- The outermost upright in a model's openwork wing, where the level frame ends and the tapered tip begins.
- Datum: the point where its axis meets that of the lower edge tube, which rises outboard at 9.3°.
- At 118.5 mm it meets two tubes at once: a level one from inboard, and one that falls away outboard at 50.6° below level.
- At 40.5 mm a flat 3 mm rail ends against its inboard side, and a 5 mm rod against its outboard side.
- All edge tubes are 5 x 1 mm aluminium. The lower one has a 1.5 mm air hole under this upright.
- Bending at a joint: up to 0.85 N m, from a 50 N shove at the tip.
- Yearly need: two. Damp air and splashes.

Five members come together on this upright, all in weldable aluminium, so it is a welded 5 x 1 mm tube in 6061-T6. At 0.85 N m it sees 80 MPa; welded metal of this grade yields at about 105.

Most of the work is in the ends. The foot has one saddle, tilted 9.3° to sit on the rising lower tube, and its open bore vents through the hole there. The head has two saddles that cross: one for the level tube and one for the tube that falls at 50.6°. It therefore fits under the corner that these two form.

A saddle for a tube of its own diameter would run out to knife edges that melt away under the torch. The blank is sawn 1.25 mm short of the meeting point at each end, 116 mm long, so the ears keep a small flat land. The sides stay plain, since rail and rod are shaped to fit the tube.

The model, in CadQuery:

```python
"""Post E."""

import math
import cadquery as cq

WING_D = 5
WING_WALL = 1
ROOT_X, POST_PITCH, POSTS, TIP_BAY = 10, 57, 5, 64
BOOM_Z, TIP_Z, RAIL_Z, TOP_Z = 1782, 1839, 1869, 1947
POST_X = ROOT_X + POSTS * POST_PITCH
TIP_X = POST_X + TIP_BAY
BOOM_SLOPE = math.atan2(TIP_Z - BOOM_Z, TIP_X - ROOT_X)
POST_Z = BOOM_Z + (POST_X - ROOT_X) * math.tan(BOOM_SLOPE)


def heading(a, b):
    return math.degrees(math.atan2(b[1] - a[1], b[0] - a[0]))


length = TOP_Z - POST_Z
stay_lean = -heading((POST_X, TOP_Z), (TIP_X, RAIL_Z))  # the end posts meet a stay as well
saddles = [(0, -math.degrees(BOOM_SLOPE)), (length, 0), (length, stay_lean)]

# Sawn ends: short of the nodes, so that the saddles' ears keep a land.
trim = WING_D / 4

result = (
    cq.Workplane("YZ", origin=(trim, 0, 0))
    .circle(WING_D / 2)
    .circle(WING_D / 2 - WING_WALL)
    .extrude(length - 2 * trim)
)
for x, lean in saddles:
    saddle = (
        cq.Workplane("XY")
        .cylinder(4 * WING_D, WING_D / 2)
        .rotate((0, 0, 0), (0, 1, 0), lean)
        .translate((x, 0, 0))
    )
    result = result.cut(saddle)
```
